A miniature air gripper needs a body that is both its cylinder and its mounting. Distances run rearward from the front rim, all on one axis.

- Jaw carrier: a spigot 15.92 mm across and 19.8 mm long enters from the front; its 17.8 mm cap rests on the rim. Two inserts centre it in a 16 mm bore.
- Two M2 countersunk screws, heads 4 mm across, enter from above and below at 7.1 mm. Their tops lie 18 mm apart.
- Piston: runs with a 12 mm lip seal, fitted from the front. Its back rests at 35 mm and it moves 3.5 mm forward.
- Holder: a 15 H8 split bore, 10 mm deep, with a depth stop. A 13 mm spanner grips behind it, its jaws above and below.
- Air: M3 fitting on the rear face, up to 8 bar.
- The carrier is pulled forward with 130 N.
- Indoors, 5 to 60 °C, no copper alloys.
- 2,000 a year.

Nearly everything here is round about one axis, so the body is turned and bored from stainless steel 303; only the flats and countersinks are milled.

The 18 mm front leaves a 1 mm wall round the 16 mm seat. It ends at 24 mm, where the step down to the 15 mm shank is the depth stop. The shank gives the holder 11.5 mm of round length, then 6.3 mm of spanner flats.

The 12 mm bore ends at 35 mm, just ahead of the flats, so its wall stays 1.5 mm. At 8 bar the hoop stress is 0.8 × 6 / 1.5 = 3.2 MPa. A 20° lead-in, 1.5 mm long, lets the seal's lip in unharmed.

Behind the piston a 9.5 mm recess spreads the air and takes the fitting's tip. The port behind it is 3.5 mm long.

The 90° countersinks narrow to 2.8 mm, so the screw heads bear on the thin wall.

CAD program (CadQuery, mm):

```python
"""Housing."""

from math import radians, tan
import cadquery as cq

BODY_D, BODY_L = 18, 24
SHANK_D, HOUSING_L = 15, 41.8  # clamping shank 15 h8 (ISO 286)
EDGE, RIM_CHAMFER, SHOULDER_R = 0.2, 0.3, 0.4
FLATS_AF, FLAT_L = 13, 6.3  # for a 13 mm spanner (ISO 691)
SEAT_D, SEAT_L, LEAD_IN = 16, 22, 0.3  # seat of the cap
BORE_D, FLOOR_Y = 12, 35  # cylinder 12 H8, which ends ahead of the flats
BORE_LEAD, BORE_LEAD_ANGLE = 1.5, 20  # lets the seal's lip in
AIR_ROOM_D = 9.5  # spreads the air over the piston at rest, and takes the fitting's tip
PORT_D = 3
PORT_L = 3.5
PORT_SINK = 3.3
SCREW_Y = 7.1
SCREW_L = 5
HEAD_D, HEAD_RIM = 4, 0.2
SCREW_HOLE_D, SCREW_SINK = 2.8, HEAD_D + 2 * HEAD_RIM
BORE_MOUTH_D = BORE_D + 2 * BORE_LEAD * tan(radians(BORE_LEAD_ANGLE))


def screw_places(diameter):
    return [cq.Plane((0, SCREW_Y, side * diameter / 2), (1, 0, 0), (0, 0, side)) for side in (1, -1)]


housing = (
    cq.Workplane("XY")
    .moveTo(SEAT_D / 2 + LEAD_IN, 0)
    .lineTo(BODY_D / 2 - RIM_CHAMFER, 0)
    .lineTo(BODY_D / 2, RIM_CHAMFER)
    .lineTo(BODY_D / 2, BODY_L - EDGE)
    .lineTo(BODY_D / 2 - EDGE, BODY_L)
    .lineTo(SHANK_D / 2 + SHOULDER_R, BODY_L)
    .tangentArcPoint((-SHOULDER_R, SHOULDER_R), relative=True)
    .lineTo(SHANK_D / 2, HOUSING_L - EDGE)
    .lineTo(SHANK_D / 2 - EDGE, HOUSING_L)
    .lineTo(0, HOUSING_L)
    .lineTo(0, HOUSING_L - PORT_L)
    .lineTo(AIR_ROOM_D / 2, HOUSING_L - PORT_L)
    .lineTo(AIR_ROOM_D / 2, FLOOR_Y)
    .lineTo(BORE_D / 2, FLOOR_Y)
    .lineTo(BORE_D / 2, SEAT_L + BORE_LEAD)
    .lineTo(BORE_MOUTH_D / 2, SEAT_L)
    .lineTo(SEAT_D / 2, SEAT_L)
    .lineTo(SEAT_D / 2, LEAD_IN)
    .close()
    .revolve(360, (0, 0, 0), (0, 1, 0))
)

# Spanner flats
flats = (
    cq.Workplane("XZ", origin=(0, HOUSING_L, 0))
    .rarray(1, (BODY_D + FLATS_AF) / 2, 1, 2)
    .rect(BODY_D, (BODY_D - FLATS_AF) / 2)
    .extrude(FLAT_L)
)
housing = housing.cut(flats)

# Air port
housing = (
    housing.faces(">Y")
    .workplane(origin=(0, HOUSING_L, 0))
    .cskHole(PORT_D, PORT_SINK, 90, PORT_L)
)

# Countersinks of the screws
for place in screw_places(BODY_D):
    housing = (
        housing.copyWorkplane(cq.Workplane(place))
        .pushPoints([(0, 0)])
        .cskHole(SCREW_HOLE_D, SCREW_SINK, 90, SCREW_L)
    )

result = housing
```
